This is the visible top of a small floor-dusting robot, and what a hand lands on. Heights are from the floor, positions from the body's centre, front at −y, in mm.

- Meets the base at z 12, flush with its Ø180 band; the base's lip is Ø177.6 and 1.5 high.
- Six screw seats on the base at z 24.5, in sockets Ø5.9 × 1.5 deep, radius 77, at 27°, 90° and 150° each side of the front. The 2.6 tapping screws come from below and reach 8.4 past the seats.
- Clears a gearbox 45.1 high, whose rounded front end reaches y −60.
- Keeps a circuit board from rising: top edge z 23.6, y 71.6 to 73.2, 44 wide.
- Total height under 70.
- 100 N at the crown.
- No visible screws or sink marks.
- 50,000 a year.

A half ellipse of 90 × 50 mm, standing on the seam, gives a top at 62 mm. The gearbox's front end sets that height: it passes about 2.5 mm inside the inner face. The wall is vertical at the rim and leans inward from there, so the mould opens straight.

ABS suits moulding and takes paint well; the outside is sprayed silver. With a 1.7 mm wall and a crown radius of 162 mm, 100 N presses the top in by about 0.4 × 100 × 162 / (2200 × 1.7²) ≈ 1 mm. The nearest piece under the crown is further away than that.

The six bosses hang inside, each tied to the wall by a rib. Round each boss the wall is thinned by 0.5 mm over 9 mm, so that the thick spot does not sink and show through the paint. A rebate of 89 mm radius takes the base's lip with 0.2 mm of play. Two ribs end 0.3 mm above the board and keep it in its slots. These two are only 0.65 mm thick at the lower edge, and their draft brings them to 1.0 mm at the upper ends, 59% of the 1.7 mm wall, where 60% is the usual limit. With a lower edge of 1.0 mm, like the bosses' ribs, they would be about 1.35 mm thick up there, 80% of the wall, and would sink and show through the paint.

The part in CadQuery (millimetres):

```python
"""Dome."""

from math import cos, hypot, radians, sin, tan
import cadquery as cq

WALL = 1.6
RIB = 1.0
FINE_DRAFT = 0.6  # ribs, bosses and bores
LEAD_IN = 0.3
PLAY = 0.2  # between moulded faces that run or slip together
STACK = 0.3  # where the sizes of several pieces add up
BODY_R = 90
UNDER = 2  # underside of the base above the floor
FLOOR = UNDER + WALL
SEAM = 12
RIM = 2.1  # wall of the black band
LIP, LIP_H = 0.9, 1.5  # lap joint between base and dome
DOME_H = 50
DOME_WALL = 1.7
DOME_SCREW_R, DOME_SCREW_ANGLES = 77, (27, 90, 150)  # underneath, to each side of the front
DOME_BOSS_Z = 24.5
BOSS_RELIEF_D, BOSS_RELIEF = 9, 0.5  # the wall is thinned round each boss against sink marks
PILOT = 2.1
BOSS_D = 5.5
NEST = 1.5
BUTTON_L = 7.2
BUTTON_SOCKET = 1.6
SWITCH_OUT = 12.5
SWITCH_LOCK = 1.5
BUTTON_PROUD = SWITCH_LOCK - PLAY  # switched on, it lies inside the band, where no wall or chair leg can press it
BOARD_W, BOARD_H, BOARD_T = 44, 20, 1.6
BOARD_Y = BODY_R + BUTTON_PROUD - BUTTON_L + BUTTON_SOCKET - SWITCH_OUT - BOARD_T  # its back
BOARD_RIB = 0.65  # at the lower edge; the draft brings it to 1.0 at the wall, thin enough against sink marks


def lean(height):
    return abs(height) * tan(radians(FINE_DRAFT))


def both_sides(radius, angles, y=0):
    """Spots at these angles to each side of the front."""
    return [(side * radius * sin(radians(a)), y - radius * cos(radians(a))) for a in angles for side in (-1, 1)]


DOME_SCREWS = both_sides(DOME_SCREW_R, DOME_SCREW_ANGLES)
CENTRE = [(0, 0)]


def turned(spots, profile):
    """Round features, from their (radius, z) outline."""
    solid = cq.Workplane("XZ").polyline(profile).close().revolve(360, (0, 0, 0), (0, 1, 0)).solids().val()
    return cq.Workplane(obj=cq.Compound.makeCompound([solid.moved(cq.Location((x, y, 0))) for x, y in spots]))


def posts(spots, diameter, root, tip):
    """Drafted round posts, of that diameter at the tip."""
    return turned(spots, [(0, root), (diameter / 2 + lean(tip - root), root), (diameter / 2, tip), (0, tip)])


def ribs(lines, z0, z1, width=RIB):
    """Drafted ribs along these lines, of that width at z1, below z0."""
    solids = []
    for (ax, ay), (bx, by) in lines:
        plane = cq.Plane(origin=((ax + bx) / 2, (ay + by) / 2, z0), xDir=(bx - ax, by - ay, 0), normal=(0, 0, -1))
        rib = (
            cq.Workplane(plane)
            .rect(hypot(bx - ax, by - ay), width + 2 * lean(z1 - z0))
            .extrude(z0 - z1, taper=FINE_DRAFT)
        )
        solids.append(rib.solids().val())
    return cq.Workplane(obj=cq.Compound.makeCompound(solids))


def screw_bosses(spots, root, face, depth):
    """Hanging bosses with the pilot hole of a 2.6 tapping screw."""
    r, bore, end = BOSS_D / 2, PILOT / 2, face + depth
    bosses = turned(spots, [(0, root), (r + lean(face - root), root), (r, face + LEAD_IN), (r - LEAD_IN, face), (0, face)])
    bores = turned(spots, [(0, face), (bore + LEAD_IN, face), (bore, face + LEAD_IN), (bore - lean(depth), end), (0, end)])
    return bosses.cut(bores)


def dome_solid(inset):
    """The dome's outer form, or that form so far inside."""
    return (
        cq.Workplane("YZ")
        .moveTo(0, SEAM)
        .lineTo(BODY_R - inset, SEAM)
        .ellipseArc(BODY_R - inset, DOME_H - inset, 0, 90)
        .close()
        .revolve(360, (0, 0, 0), (0, 1, 0))
    )


top = SEAM + DOME_H
fittings = (
    screw_bosses(DOME_SCREWS, top, DOME_BOSS_Z, DOME_H / 2)
    .union(ribs(zip(both_sides(DOME_SCREW_R + 2, DOME_SCREW_ANGLES), both_sides(BODY_R, DOME_SCREW_ANGLES)), SEAM + DOME_H / 2, DOME_BOSS_Z + NEST + 1))
    .union(ribs([((x, BOARD_Y - 3), (x, BODY_R)) for x in (3 - BOARD_W / 2, BOARD_W / 2 - 3)], top - 20, FLOOR + BOARD_H + STACK, BOARD_RIB))  # keep the board in its slots
    .intersect(dome_solid(DOME_WALL / 2))
)
reliefs = posts(DOME_SCREWS, BOSS_RELIEF_D, DOME_BOSS_Z, top).intersect(dome_solid(DOME_WALL - BOSS_RELIEF))
dome = (
    dome_solid(0)
    .cut(dome_solid(DOME_WALL))
    .cut(reliefs)
    .cut(posts(CENTRE, 2 * (BODY_R - RIM + LIP + PLAY), SEAM, SEAM + LIP_H + PLAY))  # rebate for the base's lip
    .union(fittings)
)

result = dome
```
